A robot's cargo door turns on an upright shaft that stands just beyond the corner of the frame plate. Please design the piece that holds the lower bearing out there.

From the shaft's axis, x to the rear and y to the right, the plate offers two M4 threaded pillars, 10 mm tall, at x 28, y 22 and x 54, y 20. The bearing is a flanged plastic bush with a 10 mm bore, a press fit in a 12 mm hole; its 18 mm flange lies on top and carries the door.

The door weighs 1.8 kg. A guest pulling at its edge adds at most 170 N sideways at this bearing. Dry, indoors. 1,000 a year.

Only a flat arm is needed, so I cut it from 4 mm steel plate by laser. It is 18 mm wide from the shaft to the first pillar, which supports the bush's flange fully, and 14 mm wide on to the second.

The second screw keeps the arm from turning about the first. At the first screw 170 N × 36 mm = 6 N m act in the plane of the plate, about 29 MPa beside the 4.5 mm hole. The door's weight of 18 N bends it downward with less than 20 MPa.

The bush's hole is reamed to 12 mm, since a laser-cut edge is too rough for a press fit. It is masked when the piece is zinc plated.

The part in CadQuery (millimetres):

```python
"""Pivot lug."""

import math
import cadquery as cq

PLATE = 4
PIVOT = (-170, 154)
JOURNAL_D = 10
LUG_XY = [(-142, 176), (-116, 174)]


def link(a, b, width):
    """Round-ended plate from a to b."""
    (ax, ay), (bx, by) = a, b
    length = math.hypot(bx - ax, by - ay)
    angle = math.degrees(math.atan2(by - ay, bx - ax))
    return (
        cq.Workplane("XY")
        .pushPoints([((ax + bx) / 2, (ay + by) / 2)])
        .slot2D(length + width, width, angle)
        .extrude(PLATE)
    )


first, second = ((x - PIVOT[0], y - PIVOT[1]) for x, y in LUG_XY)
lug = (
    link((0, 0), first, 18)
    .union(link(first, second, 14))
    .pushPoints([(0, 0)])
    .circle((JOURNAL_D + 2) / 2)
    .cutThruAll()
    .pushPoints([first, second])
    .circle(4.5 / 2)
    .cutThruAll()
)

result = lug
```
